The rear half of a removable pump head needs a housing that also locates it in the mount. Datum is the floor of the mount's seat, which is 39 mm wide and 4 mm deep; a 32 mm bore continues behind. A 2 mm pin, 17.8 mm below the axis, stands 3.5 mm out of the floor to keep the head upright. A 35 mm spacer ends 4 mm in front, with a 17 mm recess 2.5 mm deep. Two M4 screws, 12 mm left and right, reach 6.5 mm past it and pull with 1.19 kN each at 275 bar. Inside go a 13.94 mm guide bush, from 4 mm in front to 8 mm behind, where a 19.5 mm flange 2 mm thick follows, a 19.9 mm cup sliding between 28 and 48 mm behind, and an M24 x 1 cap plugging 49 to 56 mm. Leaked solvent may reach it. Build 600 a year.

Nearly every face is round about one axis, so I turn the housing from 316 stainless, which leaked solvent does not corrode.

The barrel is 31.92 mm across and slides into the mount's 32 mm bore by hand. A 35 mm rim, 4 mm thick, stops on the seat's floor. It is loose in the 39 mm seat, so the barrel alone centres the head. A 2.4 mm notch in the rim takes the pin, and the head fits only one way up.

The bore has two steps. It is 14 mm for the guide bush, which leaves thick metal for the two M4 threads, 8 mm deep. At 20 mm all the way it would leave no metal beside them. At 8 mm behind the seat's floor it widens to 20 mm; the step stops the bush's flange, and the wide bore guides the cup with 0.1 mm of play.

Bush and cup go in from the rear, through the M24 x 1 thread; the wall round that is still 4 mm. In front, a spigot 16.94 mm across and 2 mm long centres the spacer.

The model, in FreeCAD:

```python
"""Bearing housing.

z = 0 is the rim's front face, 4 mm in front of the seat's floor; z points to the rear and y down.
"""

import FreeCAD as App
import Part
from FreeCAD import Vector

HEAD_PIN_R = 17.8
HEAD_D = 35
RIM_L = 4
HEAD_SCREW_R = 12
BARREL_D, BARREL_L, BARREL_BORE, SPIGOT, HEAD_NOTCH = 32, 56, 20, (17, 2), 2.4
GUIDE_D = 14
GUIDE_L = 12
CAP_THREAD = 24
CAP_PLUG = 7
PITCH = {3: 0.5, 4: 0.7, 5: 0.8, 6: 1}
Z = Vector(0, 0, 1)


def steps(*rounds, z=0):
    """Cylinders end to end along z, each as diameter and length."""
    cylinders = []
    for d, length in rounds:
        cylinders.append(Part.makeCylinder(d / 2, length, Vector(0, 0, z)))
        z += length
    return cylinders


def rims(piece, *places):
    """The circular edges of these diameters and heights."""
    circles = [e for e in piece.Edges if isinstance(e.Curve, Part.Circle)]
    return [e for e in circles for d, z in places
            if abs(2 * e.Curve.Radius - d) < 0.01 and (e.Curve.Center - Z * z).Length < 0.01]


def tapped(point, way, d, depth, pitch=None):
    """A blind thread with its core hole."""
    pitch = pitch or PITCH[d]
    return [
        Part.makeCylinder(d / 2, depth, point, way),
        Part.makeCylinder((d - pitch) / 2, depth + 2 * pitch, point, way),
    ]


def head_notch():
    return Part.makeCylinder(HEAD_NOTCH / 2, RIM_L, Vector(0, HEAD_PIN_R, 0))


end = RIM_L + BARREL_L
spigot, *rest = steps((SPIGOT[0] - 0.06, SPIGOT[1]), (HEAD_D, RIM_L), (BARREL_D - 0.08, BARREL_L), z=-SPIGOT[1])
housing = spigot.multiFuse(rest).removeSplitter()
housing = housing.makeChamfer(0.8, rims(housing, (BARREL_D - 0.08, end)))

cuts = steps((GUIDE_D, SPIGOT[1] + GUIDE_L), (BARREL_BORE, end), z=-SPIGOT[1])
cuts += tapped(Vector(0, 0, end), -Z, CAP_THREAD, CAP_PLUG + 2, 1)
for x in (-HEAD_SCREW_R, HEAD_SCREW_R):
    cuts += tapped(Vector(x, 0, 0), Z, 4, 8)
cuts.append(head_notch())
for tool in cuts:
    housing = housing.cut(tool)

result = housing
Part.show(result)
```
